Please design the fixed axle of a hub-motor wheel, 120,000 a year. Let z run along it, zero at the tyre's middle, positive away from the vehicle.

The frame holds it in a half-round seat, 16 ±0.05 mm, from its inner end at about z −64 to z −32.5. A flat clamp plate bears on it from z −61 to −31.5, 6.5 mm from the axis, and must also keep it from sliding either way. Two bearings turn round it: bore 17 from z −23 to −11, and bore 12 from z 22 to 32. Their outer rings are pressed, so the inner ones must slide on by hand. A wave washer needs 0.8 mm beside the outer bearing. The stator's aluminium spider, bore 19 with a 0.5 mm chamfer at its inner end, is pressed on from z 4 to 18.

Four motor leads, 2.4 mm at most, in a silicone sleeve with a 0.35 mm wall, must get from the stator, near z −2, to the frame end. The wheel load is 570 N at z 0, doubled in bumps; the motor's reaction torque is 14 N m.

The worst bending lies where the frame's seat ends: 570 N x 32.5 mm = 18.5 N m. There the 15.96 mm shaft has an 8 mm bore and a flat, which leave a modulus of about 333 mm³: 56 MPa, or 111 MPa in a bump. C45 carries that without hardening.

I turn it from bar in two set-ups, as every seat is round and coaxial, then mill the flat and the lead outlet. The flat runs from z −61.2 to −31.5, so its two shoulders trap the clamp plate with 0.2 mm of play. The journals are ground to 16.99 and 11.99 mm, so the bearings slide on. A 21 mm waist between them gives the inner bearing and the spider each a shoulder, and the spider's seat is knurled at 19.1 mm to hold the torque. The waist's edge at z 4 is broken by no more than 0.1 mm, which leaves 0.4 mm of face on the radius to stop the press. With a 0.4 mm chamfer, as at the waist's other end, the spider's own 0.5 mm one would leave only 0.1 mm, too narrow for a stop.

The leads run in the bore and leave through a slot 6.5 mm wide and 12.5 mm long, cut in the thick waist. Their sleeve leaves 7.3 mm in the bore, where four leads need 5.8 mm, and keeps them off the slot's edges, which I deburr.

The model, in OpenSCAD:

```openscad
// Axle.

$fn = 96;
eps = 0.01;

WHEEL_X = 251;  // from the vehicle's middle, as CLAMP_X is, to the tyre's middle
CLAMP_X = 202.5;
CLAMP_SIZE = [34, 47];
INNER_BEARING = [17, 40, 12];  // 6203
INNER_BEARING_Z = -23;
OUTER_BEARING = [12, 32, 10];  // 6201
OUTER_BEARING_Z = 22;
PRELOAD_GAP = 0.8;  // for the wave washer between the axle's shoulder and the outer bearing
AXLE_D = 16;
AXLE_BORE = 8;
AXLE_FLAT = 6.5;
AXLE_END = -64;
FLAT_Z = [-61.2, CLAMP_X + CLAMP_SIZE[0] / 2 - WHEEL_X];
KNURL_D = 19;
KNURL_Z = [4, 18];
WAIST_D = 21;
OUTLET_W = 6.5;  // the leads' way out of the axle
OUTLET_Z = [-9.5, 3];

JOURNAL_PLAY = 0.01;  // the journals are g6: the inner rings stand still, and slide on by hand
KNURL_PRESS = 0.1;
AXLE_PLAY = 0.04;
AXLE_CHAMFER = 0.4;
SHOULDER_BREAK = 0.1;  // at most, on the waist's edge that stops the spider

clamped_r = (AXLE_D - AXLE_PLAY) / 2;
inner_r = (INNER_BEARING[0] - JOURNAL_PLAY) / 2;
waist_r = WAIST_D / 2;
knurl_r = (KNURL_D + KNURL_PRESS) / 2;
shoulder_r = AXLE_D / 2;
outer_r = (OUTER_BEARING[0] - JOURNAL_PLAY) / 2;

inner_z = INNER_BEARING_Z - 1;
waist_z = INNER_BEARING_Z + INNER_BEARING[2];
shoulder_z = OUTER_BEARING_Z - PRELOAD_GAP;
tip_z = OUTER_BEARING_Z + OUTER_BEARING[2];

// Radius and z from the clamped end to the tip, each step with its lead-in.
module axle_profile() {
    c = AXLE_CHAMFER;
    b = SHOULDER_BREAK;
    polygon([
        [0, AXLE_END],
        // clamped end
        [clamped_r - c, AXLE_END],
        [clamped_r, AXLE_END + c],
        [clamped_r, inner_z],
        // inner bearing's journal
        [inner_r, inner_z + inner_r - clamped_r],
        [inner_r, waist_z],
        // waist
        [waist_r - c, waist_z],
        [waist_r, waist_z + c],
        [waist_r, KNURL_Z[0] - b],
        [waist_r - b, KNURL_Z[0]],
        // knurl
        [knurl_r, KNURL_Z[0]],
        [knurl_r, KNURL_Z[1] - c],
        [knurl_r - c, KNURL_Z[1]],
        // shoulder
        [shoulder_r, KNURL_Z[1]],
        [shoulder_r, shoulder_z - c],
        [shoulder_r - c, shoulder_z],
        // outer bearing's journal
        [outer_r, shoulder_z],
        [outer_r, tip_z - c],
        [outer_r - c, tip_z],
        [0, tip_z]
    ]);
}

module bore() {
    r = AXLE_BORE / 2;
    rotate_extrude()
        polygon([
            [0, AXLE_END - eps],
            [r + 0.6 + eps, AXLE_END - eps],
            [r, AXLE_END + 0.6],
            [r, OUTLET_Z[1]],
            [0, OUTLET_Z[1] + 1.45]
        ]);
}

module clamp_flat() {
    translate([AXLE_FLAT, -AXLE_D, FLAT_Z[0]])
        cube([AXLE_D - AXLE_FLAT, 2 * AXLE_D, FLAT_Z[1] - FLAT_Z[0]]);
}

module outlet() {
    translate([-WAIST_D, 0, 0])
        rotate([90, 0, 90])
            linear_extrude(WAIST_D)
                hull()
                    for (y = [OUTLET_Z[0] + OUTLET_W / 2, OUTLET_Z[1] - OUTLET_W / 2])
                        translate([0, y])
                            circle(d = OUTLET_W);
}

difference() {
    rotate_extrude() axle_profile();
    bore();
    clamp_flat();
    outlet();
}
```
